Two of these links, side by side, connect the knee of a breaker's toggle to the cranks that close its contacts. Points are (height, depth from panel) in mm, contacts closed.

- Crank end: a 4.94 mm stud at (98.4, 37.5).
- Knee end: a hardened 4 mm pin at (77.6, 61.2). To open, the knee moves downwards.
- Thrust: up to 320 N in each link.
- The handle carries a 4 mm cross pin on an 18.7 mm radius about (75.5, 56.5). It travels from (94, 59.2) at ON to (90.3, 68) at OFF.
- If the toggle is still straight when that pin reaches (91.8, 65.7), the pin must push the link so that the toggle folds. If the contacts are welded, the link must block the handle short of OFF. The pin then presses with up to 170 N on each link.
- Room: 1.85 mm between crank and frame plate.
- Greased; 120,000 a year.

The link is a strut with a second duty: it must catch the handle's pin if the toggle sticks. Both fit in one flat blank of 1.5 mm S355, with 0.35 mm left over in its space.

The strut is 7.2 mm wide and 31.6 mm between centres. A thin strut could buckle sideways, but with I = 7.2 × 1.5³ / 12 = 2.0 mm⁴ it would take about π² × 210,000 × 2.0 / 31.6² = 4,200 N, against 320 N.

A horn stands out towards the front, across the path of the handle's pin. Its face meets the pin at the given point and is angled at 26° from upward, so the push turns the link the way the toggle folds. With welded contacts the link cannot follow, and the horn holds the handle back.

Both bores are reamed, 5.0 mm for the stud and 4.03 mm for the knee pin. I blacken the links because that coat is only about 1 µm thick and leaves the fits alone.

The part in OpenSCAD (millimetres):

```openscad
// Lower link, drawn about the crank stud's axis: X points up, Y away from the panel.
// The handle's cross pin (RESET_PIN) meets its horn: that breaks a stiff toggle, and welded contacts stop the handle short of OFF.

$fn = 96;

ROTOR = [94, 28.5];
PIN_D = 4;
SHEET = 1.5;
YOKE_PIVOT = [75.5, 56.5];
LINK_PIVOT = [69, 74.5];
RESET_PIN = [94, 59.2];
// the knee stops 5 degrees short of centre
UPPER_LINK = 15.8;
LINK_ANGLE = -57;
CRANK_R = 10;
CRANK_ANGLE = 64;
HANDLE_KICK = 21;
KICK_FACE = 26;
LINK_W = 7.2;
BOSS_D = 8.2;
CRANK_STUD = [5, 1.7, 3.2];
KNEE_BORE = PIN_D + 0.03;

function polar(r, angle) = r * [cos(angle), sin(angle)];

function turned(point, centre, angle) =
    let (v = point - centre)
    centre + [v.x * cos(angle) - v.y * sin(angle), v.x * sin(angle) + v.y * cos(angle)];

KNEE = LINK_PIVOT + polar(UPPER_LINK, LINK_ANGLE);
CRANK_PIN = ROTOR + polar(CRANK_R, CRANK_ANGLE);

// Polygon with all its corners, inner and outer, rounded to r.
module outline(points, r) {
    offset(r = r) offset(r = -2 * r) offset(delta = r)
        polygon(points);
}

module arm(a, b, width) {
    hull()
        for (p = [a, b])
            translate(p) circle(d = width);
}

function reset_pin(swing) = turned(RESET_PIN, YOKE_PIVOT, swing);

// Two ends of an edge that runs at this angle, with the pin touching it on its right.
function tangent(pin, angle, before, after) =
    let (touch = pin + polar(PIN_D / 2, angle + 90))
    [touch - polar(before, angle), touch + polar(after, angle)];

knee = KNEE - CRANK_PIN;
kick = tangent(reset_pin(HANDLE_KICK) - CRANK_PIN, KICK_FACE, 2.2, 5);
foot = kick[0];
tip = kick[1];

module link() {
    linear_extrude(SHEET)
        difference() {
            union() {
                outline([
                    knee,
                    knee / 2,
                    foot,
                    tip,
                    tip + polar(3.5, KICK_FACE + 100),
                    knee + [-1, 3.4]
                ], r = 0.8);
                arm([0, 0], knee, LINK_W);
                circle(d = BOSS_D);
            }
            translate(knee) circle(d = KNEE_BORE);
            circle(d = CRANK_STUD[0]);
        }
}

link();
```
